- Job: lead a robot's harness through its waist reducer without the leads touching the spinning shaft.
- Datum: the reducer's output face, on the waist axis; up is positive, mm.
- Fixed to the turntable above: a Ø43.2 recess from 0 to 3, then a Ø28.04 bore up to 6. The output must seat on the turntable alone.
- Below: hollow input shaft and pulley, bore Ø29, at up to 5,600 rpm. Pulley screw heads end at -68.5.
- A rubber ring is pushed 4.5 over the lower end.
- Inside: twelve Ø4 leads and an earth wire, about 19 across, twisting ±240°.
- Above the turntable a 13 long rubber bush holds the leads; a 4.8 wide cable tie must squeeze it.
- 1,000 a year.

The tube is round but for one window, so it is turned from 6061-T6 bar.

The outside is Ø28, which leaves 0.5 all round in the spinning Ø29 bore. A 1.5 wall then gives the leads a 25 bore.

A Ø43 collar sets the tube's height in the turntable's recess, and the tube is bonded into the bore above it. The collar is 2.7 thick in a recess of 3, so it stays 0.3 clear of the reducer and the output screws clamp the turntable alone.

The tube runs down to -75. The rubber ring's upper edge is then at -70.5, 2 below the pulley's screw heads.

The nose rises to 19 and holds the bush. A 6.2 wide window, milled through half of the tube at 12, lets the tie press on the bush while the other half backs it.

The part in build123d (millimetres):

```python
"""J1 guide tube."""

from collections import namedtuple
from build123d import *

LEAD_IN = 0.5
Reducer = namedtuple("Reducer", "size flange_d flange_t bolt_circle bolts bolt start body_d depth out_z out_d out_circle out_bolts out_bolt pin_circle bore shaft_d input_d input_z input_circle")
SIZE_25 = Reducer(25, 115, 9, 102, 12, 4, 15, 90, 27.5, 21, 76, 57, 12, 5, 57, 29, 35, 42, -33.5, 35.5)
J1_SEAT = 182
J1_TUBE_WALL = 1.5
TUBE_COLLAR = 3
J1_TUBE_END = 128
COLLAR_RELIEF = 0.3  # a tube's collar stays this far inside its recess, so that the reducer's output seats on the link alone
TUBE_NOSE = 19
TUBE_WINDOW = 6.2
TUBE_WINDOW_Z = 12
X, Y, Z = Vector(1, 0, 0), Vector(0, 1, 0), Vector(0, 0, 1)


def left(x):
    return Plane((-x, 0, 0), x_dir=-Y, z_dir=-X)


def rounded(size, grow=0, middle=(0, 0)):
    """A rectangle (width, height, corner radius)."""
    with BuildSketch() as outline:
        with Locations(middle):
            RectangleRounded(size[0] + 2 * grow, size[1] + 2 * grow, max(size[2] + grow, 1))
    return outline.sketch


def turned(profile):
    """The solid of a half section, (radius, z) round its outline."""
    with BuildPart() as solid:
        with BuildSketch(Plane.XZ):
            with BuildLine():
                Polyline(*profile, close=True)
            make_face()
        revolve(axis=Axis.Z)
    return solid.part


def broken(profile, size=LEAD_IN):
    """The half section (anticlockwise) with its square outside corners chamfered."""
    points, out = [Vector(*p) for p in profile], []
    for k, p in enumerate(points):
        a, b = p - points[k - 1], points[(k + 1) % len(points)] - p
        square = abs(a.dot(b)) < 1e-6 and a.cross(b).Z > 0 and p.X > 0 and min(a.length, b.length) > 2 * size
        out += [p - a.normalized() * size, p + b.normalized() * size] if square else [p]
    return [(p.X, p.Y) for p in out]


Cut = namedtuple("Cut", "kind name plane sizes tools")
CUTS = []


def cut(kind, name, plane, tools, **sizes):
    CUTS.append(Cut(kind, name, plane, sizes, [plane.location * tool for tool in tools]))
    add(CUTS[-1].tools, mode=Mode.SUBTRACT)


def pocket(name, plane, outline, rise, corner):
    """Clears the outline from rise above the plane down to it."""
    cut("pocket", name, plane, [Solid.extrude(outline.face(), Z * rise)], outline=outline, rise=rise, corner=corner)


def tube_radii(reducer, wall):
    return reducer.bore / 2 - 0.5 - wall, reducer.bore / 2 - 0.5


def tube_section(reducer, wall, length):
    """The collar stands clear of the reducer's output, z = 0; the nose reaches through the link's web."""
    (inside, outside), collar = tube_radii(reducer, wall), reducer.shaft_d / 2 + 4
    return broken([(inside, -length), (outside, -length), (outside, COLLAR_RELIEF), (collar, COLLAR_RELIEF), (collar, TUBE_COLLAR), (outside, TUBE_COLLAR), (outside, TUBE_NOSE), (inside, TUBE_NOSE)], 0.3)


J1_TUBE = tube_radii(SIZE_25, J1_TUBE_WALL)
J1_TUBE_LENGTH = J1_SEAT + SIZE_25.out_z - J1_TUBE_END
J1_TUBE_SECTION = tube_section(SIZE_25, J1_TUBE_WALL, J1_TUBE_LENGTH)
section = J1_TUBE_SECTION
outside = J1_TUBE[1]

with BuildPart() as tube:
    add(turned(section))
    pocket("window for the tie", left(0), rounded((2 * outside + 10, TUBE_WINDOW, 3), middle=(0, TUBE_WINDOW_Z)), outside + 0.5, 3)

result = tube.part
```
